A cable entering a splice closure from below must be held here by its sheath and by its 2 mm strength member, so that a 1,000 N pull down never reaches the fibres. The anchor stands on a level metal plate, the datum, fixed by one M4 screw into a tapped hole; the near edge of the cable's opening is 12.7 mm in front of that screw, and cables are 6 to 15 mm thick. The sheath is bound with a hose clip that has a 9 mm band, while the member lies under a clamp plate with an M4 screw, whose flanges are 14.6 mm apart inside and whose height is 10.5 mm. Anchors can stand 26 mm apart side by side, 44 mm of height is free, the air may be damp, the part must conduct to earth, and 120,000 are needed a year.

120,000 a year suits a progressive die, and stainless 304 stays conductive in damp air. The anchor is one bent strip, 2.28 mm thick.

- **Stance:** the foot runs back to the screw, 9 mm behind the upright face. Two bent ears reach down to the plate in front, so the member's pull lands between heel and ears and hardly levers on the screw.
- **Sheath:** the ears are 17.6 mm apart inside, for a 15 mm cable. Notches 9.5 mm wide keep the clip's band from sliding. A lanced tooth rises 4 mm, about in line with the opening's edge, so the cable stays straight while the tooth bites.
- **Member:** the 12 mm neck fits between the clamp plate's flanges. A drawn collar gives the M4 thread 3.7 mm of length.

The neck is the weak point. With all the load on the member it sees 1,000 × 2.14 / 10.4 + 1,000 / 27.4 = 242 MPa, so it may take a small set.

CAD program (FreeCAD, mm):

```python
"""Cable anchor. Origin under the heel, on the face toward the cable; y up, z toward the cable."""

import math

import FreeCAD as App
import Part
from FreeCAD import Vector

ANCHOR_T = 2.28
ANCHOR_W = 12
ANCHOR_H = 36.2
FOOT_W, FOOT_HOLE, FOOT_HOLE_D, HEEL_R = 10, 9, 4.3, 2 * ANCHOR_T
CRADLE_Y, CRADLE_W, CRADLE_RUN, EAR_L, HORN = 15, 13, 3, 3.7, 2
BAND_W, BAND_NOTCH, EAR_FROM = 9.5, 1.2, HEEL_R + 1  # for the 9 mm band of a DIN 3017 hose clip; the ears run down to the earth plate
CRADLE_TOP = CRADLE_Y + BAND_W / 2 + HORN
TOOTH_W, TOOTH_L, TOOTH_RISE = 3.5, 5.3, 60  # its tip is in line with the port's bore, so that the cable lies straight
CLAMP_Y, CLAMP_D, CLAMP_COLLAR = 30.7, 4, 1.4  # M4 in a drawn collar
CLAMP_CORNER = 1.5


def both_sides(side):
    """Corners on the +x side, followed by their mirror images."""
    return side + [(-x, y) for x, y in side[::-1]]


def ear_edge():
    """An ear's free edge, from its sole up: how far it reaches beyond its bend, and y. The clip's band lies between the horns."""
    y0, y1, notch = CRADLE_Y - BAND_W / 2, CRADLE_Y + BAND_W / 2, EAR_L - BAND_NOTCH
    return [(0, 0), (EAR_L, 0), (EAR_L, y0), (notch, y0), (notch, y1), (EAR_L, y1), (EAR_L, CRADLE_TOP)]


def polygon_face(corners):
    """A flat face with these corners."""
    return Part.Face(Part.makePolygon(corners + corners[:1]))


def heel_point(y, z):
    """A point of the heel's profile, on the foot's -x side."""
    return Vector(-FOOT_W / 2, y, z)


def heel_arc(radius):
    """A quarter circle about the heel's axis, from the foot to the strip."""
    d = radius * math.sqrt(0.5)
    return Part.Arc(
        heel_point(HEEL_R - radius, -HEEL_R),
        heel_point(HEEL_R - d, -HEEL_R + d),
        heel_point(HEEL_R, -HEEL_R + radius),
    ).toShape()


t, r, neck, web = ANCHOR_T, HEEL_R - ANCHOR_T, ANCHOR_W / 2, CRADLE_W / 2

heel_profile = Part.Wire([
    Part.makeLine(heel_point(0, -FOOT_HOLE), heel_point(0, -HEEL_R)),
    heel_arc(HEEL_R),
    Part.makeLine(heel_point(HEEL_R, 0), heel_point(EAR_FROM, 0)),
    Part.makeLine(heel_point(EAR_FROM, 0), heel_point(EAR_FROM, -t)),
    Part.makeLine(heel_point(EAR_FROM, -t), heel_point(HEEL_R, -t)),
    heel_arc(r),
    Part.makeLine(heel_point(t, -HEEL_R), heel_point(t, -FOOT_HOLE)),
    Part.makeLine(heel_point(t, -FOOT_HOLE), heel_point(0, -FOOT_HOLE)),
])
heel = Part.Face(heel_profile).extrude(Vector(FOOT_W, 0, 0))

foot_left, foot_right = Vector(-FOOT_W / 2, 0, -FOOT_HOLE), Vector(FOOT_W / 2, 0, -FOOT_HOLE)
foot_profile = Part.Wire([
    Part.Arc(foot_left, Vector(0, 0, -FOOT_HOLE - FOOT_W / 2), foot_right).toShape(),
    Part.makeLine(foot_right, foot_left),
])
foot_end = Part.Face(foot_profile).extrude(Vector(0, t, 0))
foot_hole = Part.makeCylinder(FOOT_HOLE_D / 2, t, Vector(0, 0, -FOOT_HOLE), Vector(0, 1, 0))

outline = both_sides([(web, EAR_FROM), (web, CRADLE_TOP), (neck, CRADLE_TOP + CRADLE_RUN), (neck, ANCHOR_H)])
strip = polygon_face([Vector(x, y, 0) for x, y in outline]).extrude(Vector(0, 0, -t))
top_corners = [
    e for e in strip.Edges if e.BoundBox.ZLength > t / 2 and abs(e.CenterOfMass.y - ANCHOR_H) < 0.001
]
strip = strip.makeFillet(CLAMP_CORNER, top_corners)
anchor = heel.fuse(foot_end).cut(foot_hole).fuse(strip)

# two ears make a channel of the strip, and stand on the earth plate
bend = polygon_face([
    Vector(web, EAR_FROM, -t),
    Vector(web, CRADLE_TOP, -t),
    Vector(web, CRADLE_TOP, 0),
    Vector(web, EAR_FROM, 0),
]).revolve(Vector(web, 0, r), Vector(0, -1, 0), 90)
ear = polygon_face(
    [Vector(web + HEEL_R, y, r + reach) for reach, y in [*ear_edge(), (0, CRADLE_TOP)]]
).extrude(Vector(-t, 0, 0))
notch_z = r + EAR_L - BAND_NOTCH
notch_corners = [
    e for e in ear.Edges if e.BoundBox.XLength > t / 2 and abs(e.CenterOfMass.z - notch_z) < 0.001
]
ear = ear.makeFillet(1, notch_corners).fuse(bend)
anchor = anchor.fuse(ear).fuse(ear.mirror(Vector(0, 0, 0), Vector(1, 0, 0)))

# a lanced tooth bites the sheath
tooth = Part.makeBox(TOOTH_W, TOOTH_L, t, Vector(-TOOTH_W / 2, 0, -t / 2))
tooth_root = Vector(0, CRADLE_Y - TOOTH_L / 2, -t / 2)
anchor = anchor.cut(tooth.translated(tooth_root)).fuse(
    tooth.rotated(Vector(0, 0, 0), Vector(1, 0, 0), TOOTH_RISE).translated(tooth_root)
)

clamp = Vector(0, CLAMP_Y, 0), Vector(0, 0, -1)
anchor = anchor.fuse(Part.makeCylinder((CLAMP_D + t) / 2, t + CLAMP_COLLAR, *clamp))
anchor = anchor.cut(Part.makeCylinder(CLAMP_D / 2, t + CLAMP_COLLAR, *clamp))

result = anchor.removeSplitter()
Part.show(result)
```
